- Holds an emergency stop button beside a tablet, at the same height as the tablet's hinge. A hurried palm hits it with 200 N, straight backward.
- Datum: centre line of the screen frame, at the button's height.
- The frame offers two flat ears in one plane, 63 to 84 mm either side, with M4 threads at ±75, 16 above and 16 below the datum. The bracket lies on their rear faces.
- The tablet's holder reaches 150 either side and tilts. The button's head is 30 across and must stay clear of it, on the left.
- The button needs a 22.3 mm hole. A cover for its contacts, 58 x 47, goes behind, with 3.4 mm holes 25 either side of the button.
- The button's lead runs back to the centre line and must not dangle.
- 50 a year.

The button sits 172 mm left of the centre line, which leaves 7 mm between its head and the tablet's holder. A bracket on the left ear alone would twist that ear at every blow. This one runs across to the right ear too, so the blow is held as a couple over 150 mm and goes into both walls of the frame.

It is a flat strip, 290 x 60, laser-cut from 4.76 mm 5052 and powder coated. At the left ear's screws the blow bends it with 200 x 97 = 19.4 N m. Less the two holes, 51 mm of width remains, which gives about 100 MPa against a yield near 190.

The free end has 20 mm corners, since hands come near it. Two 5 mm holes along the lower edge, between button and ear, take a tie for the lead.

CAD program (build123d, mm):

```python
"""Stop bracket. Lies across both ears of the screen frame, so that a palm's blow goes into its walls.
Drawn about the robot's own origin: x = 0 is the centre line, the front is toward -y, and z runs up from the floor.
The brief's datum lies at z = 1268, and the ears' rear faces at y = -447."""

from build123d import *

T_PLATE = 4.76
CLEAR = {3: 3.4, 4: 4.5, 5: 5.5, 6: 6.6, 8: 9.0}
SIDES = (-1, 1)
PANEL_HOLE = 22.3
STOP_COVER_SCREWS = [(s * 25, 0) for s in SIDES]
STOP_AT, STOP_Y, STOP_ARM, STOP_EAR = (-172, 1268), -447, 60, 84
STOP_SCREWS = [(s * (STOP_EAR - 9), z) for s in SIDES for z in (1252, 1284)]


def rect(u0, u1, v0, v1, r=0):
    """A rectangle between its edges, with round corners."""
    with BuildSketch() as outline:
        with Locations(((u0 + u1) / 2, (v0 + v1) / 2)):
            RectangleRounded(abs(u1 - u0), abs(v1 - v0), r) if r else Rectangle(abs(u1 - u0), abs(v1 - v0))
    return outline.sketch


def rounds(spots, d):
    with BuildSketch() as outline:
        with Locations(*spots):
            Circle(d / 2)
    return outline.sketch


def along(axis, sketch, start, end, mode=Mode.ADD):
    """Extrudes a sketch from start to end along x (drawn in y, z), y (drawn in x, z) or z (drawn in x, y)."""
    start, end = sorted((start, end))
    plane, way = {"x": (Plane.YZ.offset(start), (1, 0, 0)), "y": (Plane.XZ.offset(-start), (0, 1, 0)), "z": (Plane.XY.offset(start), (0, 0, 1))}[axis]
    extrude(plane * sketch, amount=end - start, dir=way, mode=mode)


def cut(axis, sketch, start=-2000, end=2000):
    along(axis, sketch, start, end, Mode.SUBTRACT)


def holes(axis, spots, d, start=-2000, end=2000):
    cut(axis, rounds(spots, d), start, end)


def moved(spots, by):
    return [(u + by[0], v + by[1]) for u, v in spots]


with BuildPart() as bracket:
    along("y", rect(STOP_AT[0] - STOP_ARM / 2 - 4, STOP_EAR, STOP_AT[1] - STOP_ARM / 2, STOP_AT[1] + STOP_ARM / 2), STOP_Y, STOP_Y + T_PLATE)
    fillet(bracket.edges().filter_by(Axis.Y).group_by(Axis.X)[0], 20)
    fillet(bracket.edges().filter_by(Axis.Y).group_by(Axis.X)[-1], 4)
    holes("y", [STOP_AT], PANEL_HOLE)
    holes("y", STOP_SCREWS, CLEAR[4])
    holes("y", moved(STOP_COVER_SCREWS, STOP_AT), CLEAR[3])
    holes("y", [(x, STOP_AT[1] - STOP_ARM / 2 + 8) for x in (-135, -100)], 5)  # the lead is tied through these

result = bracket.part
```
